Along each side of a 914 mm conveyor belt, a rail keeps cartons in lane. Two level arms hold it from behind, 91 mm to one side of its middle and 201 mm to the other. Each arm ends in a flat 12 mm face with an M6 tip 7.5 mm long, which takes a square nut 10 mm across and 5 mm thick. The nut must not turn while the arm is screwed in.

On the lane side the rail carries a plastic strip of its own length, slid on from the end. The strip's undercut groove is 16.4 mm high and 2.4 mm deep, behind an opening 11 mm high, and its lips are 2.1 mm thick. One M3 screw at mid-length fixes it. Rail and strip together may take up 24 mm of depth. Goods push with 20 N anywhere, and the rail itself may bend 4 mm. Two per machine, 2,000 a year.

One extruded section does both jobs, so the rail is 6063-T6 aluminium, sawn to 914 mm, drilled and anodised.

At the back, a 6.6 mm opening between 2 mm lips lets the arm's tip in. The channel behind is 10.6 mm high, so the square nut slides along but cannot turn. It is 6.5 mm deep, which leaves 1 mm beyond the tip. At the front, a flange 16 mm high and 2 mm thick on a 6 mm neck holds the strip. A 3 mm gap behind it takes the strip's lips.

The section is 16 mm high and 15.5 mm deep. The longest free end is 457 − 91 = 366 mm. With a second moment of area of about 2,990 mm⁴, 20 N there bends it by 20 × 366² × 658 / (3 × 70,000 × 2,990) = 2.8 mm. An M3 hole at mid-length takes the strip's screw.

The model, in OpenSCAD:

```openscad
// Rail.

$fn = 96;

LENGTH = 914;
M6_CLEAR = 6.6;
NUT_SLOT = 10.6;
RAIL_H = 16;
RAIL_LIP = 2;
RAIL_D = 15.5;

// x runs from the rail's back toward the lane.
module rail_section() {
    wall = RAIL_LIP + 6.5;
    polygon([
        [0, M6_CLEAR / 2], [RAIL_LIP, M6_CLEAR / 2], [RAIL_LIP, NUT_SLOT / 2], [wall, NUT_SLOT / 2], [wall, 0], [RAIL_D, 0],
        [RAIL_D, RAIL_H / 2], [RAIL_D - 2, RAIL_H / 2], [RAIL_D - 2, 3], [wall + 2, 3], [wall + 2, RAIL_H / 2], [0, RAIL_H / 2],
    ]);
}

module rail() {
    difference() {
        linear_extrude(LENGTH, center = true)
            union() {
                rail_section();
                mirror([0, 1]) rail_section();
            }
        rotate([0, 90, 0]) cylinder(r = 1.5, h = RAIL_D + 1);
    }
}

rail();
```
